Wires and air hoses pass down the middle of a robot's shoulder reducer, whose hollow input spins at up to 3,750 rpm. They need a fixed sleeve between them and it. The sleeve fastens from below to the arm, in a shallow recess 64 mm across with three M3 threads on a 54 mm circle. From that seat upward, the arm has a 44 mm bore to 10.5 mm. The spinning bore of 46 mm follows from 11.5 to 96.5 mm, and a wider spinning cup ends at 121 mm. The bundle is about 21 mm thick, and its plugs go through one by one, so at least 36 mm must stay clear. It rubs and twists inside as the arm swings ±165°. 400 robots a year.

The bundle rubs for the whole life of the robot, so I want a slippery sleeve that doesn't cut: acetal, turned from tube.

The outside is 43.8 mm. It slips into the arm's 44 mm bore, which centres it, and leaves 1.1 mm to the spinning bore all round. With a 1.9 mm wall the inside is 40 mm, enough for the plugs.

The tube rises 123.5 mm above its seat, 2.5 mm past the rim of the spinning cup, which helps to keep the wires out of moving parts. Both ends open out by 1 mm in radius over 2 mm of length, because that is where the bundle bends over an edge.

At the foot, a flange 62 mm across and 3 mm thick takes three M3 screws in 3.4 mm holes.

CAD program (build123d, mm):

```python
"""J1 cable liner. z runs upward from the arm's underside, so the sleeve's seat is at z = 77.5."""

import math
from typing import NamedTuple
from build123d import *

PITCH = {3: 0.5, 4: 0.7, 5: 0.8, 6: 1, 8: 1.25, 10: 1.5, 12: 1.75}  # ISO 261 coarse threads
CLEAR = {3: 3.4, 4: 4.5, 5: 5.5, 6: 6.6, 8: 9}  # ISO 273 clearance holes
WAYS = {"+X": (1, 0, 0), "-X": (-1, 0, 0), "+Y": (0, 1, 0), "-Y": (0, -1, 0), "+Z": (0, 0, 1), "-Z": (0, 0, -1)}
CENTRE = ((0, 0),)
CUT = Mode.SUBTRACT
LEAD_IN = 0.5


def polar(r, angle, about=(0, 0)):
    return about[0] + r * math.cos(math.radians(angle)), about[1] + r * math.sin(math.radians(angle))


def circle_of(count, d, start=0, about=(0, 0)):
    return [polar(d / 2, start + 360 * k / count, about) for k in range(count)]


class Holes(NamedTuple):
    """Like holes, entered from the side `way` at `level`; points are in the other two coordinates."""
    kind: str  # drill, flat (a counterbore), ream, tap, tap through, or seat (bored, with a lead-in)
    d: float
    way: str
    level: float
    depth: float
    points: tuple = CENTRE

    def places(self, above=0):
        k, out = "XYZ".index(self.way[1]), Vector(WAYS[self.way])
        return [Plane(Vector(*p[:k], self.level, *p[k:]) + out * above, x_dir=(k > 0, k == 0, 0), z_dir=out).location for p in self.points]


class Reducer(NamedTuple):
    flange: float
    flange_t: float
    bolt_circle: float
    screw: int
    body: float
    depth: float
    output: float
    output_z: float
    output_circle: float
    shaft: float
    bore: float
    input: float
    input_z: float
    input_circle: float


J1_REDUCER = Reducer(flange=175, flange_t=14, bolt_circle=158, screw=6, body=140, depth=40, output=118, output_z=30, output_circle=88, shaft=55, bore=46, input=64, input_z=48, input_circle=55)
J1_BELT_Z = 190
ARM_DECK = 76
LINER_WALL = 2
LINER_FLANGE = 3
LINER_SEAT = ARM_DECK + 1.5


def outline(*corners):
    """A polygon; a corner (u, v, r) is rounded."""
    with BuildSketch() as shape:
        add(Face(Wire.make_polygon([c[:2] for c in corners])))
        for u, v, r in (c for c in corners if len(c) > 2):
            fillet(shape.vertices().sort_by_distance((u, v, 0))[0], r)
    return shape.sketch


def turned(*profile, mode=Mode.ADD):
    revolve(Plane.XZ * outline(*profile), Axis.Z, mode=mode)


def drill(*patterns):
    for h in patterns:
        r = h.d / 2
        profile = [(r + LEAD_IN, 0), (r, -LEAD_IN), (r, -h.depth)] if h.kind == "seat" else [(r, 0), (r, -h.depth)]
        if h.kind in ("tap", "ream"):  # the drill goes on under a blind thread or reamed seat
            core, extra = (r - PITCH[h.d] / 2, 3 * PITCH[h.d]) if h.kind == "tap" else (r - 0.1, 1)
            profile += [(core, -h.depth), (core, -h.depth - extra)]
        cutter = Solid.revolve(Plane.XZ * outline((0, 0), *profile, (0, profile[-1][1])).face(), 360, Axis.Z)
        add([place * cutter for place in h.places()], mode=CUT)


def liner_flange(reducer):
    return reducer.bore + 16


def liner_holes(reducer, at=CENTRE):
    return Holes("drill", CLEAR[3], "-Z", LINER_SEAT - LINER_FLANGE, LINER_FLANGE, circle_of(3, reducer.bore + 8, 60, at[0]))


def liner(reducer, top):
    """A fixed tube in the reducer's spinning bore, screwed under the arm's deck: outside and inside, upward, and its holes."""
    r, flange, bore, low = reducer.bore / 2 - 1.1, liner_flange(reducer) / 2, reducer.bore / 2 - 1 - LINER_WALL, LINER_SEAT - LINER_FLANGE
    return ([(flange, low), (flange, LINER_SEAT), (r, LINER_SEAT), (r, top)], [(bore + 1, low), (bore, low + 2), (bore, top - 2), (bore + 1, top)], liner_holes(reducer))


J1_LINER = liner(J1_REDUCER, J1_BELT_Z + 11)


def ring(outside, inside, *holes):
    with BuildPart() as piece:
        turned(*outside, *inside[::-1])
        drill(*holes)
    return piece.part


result = ring(*J1_LINER)
```
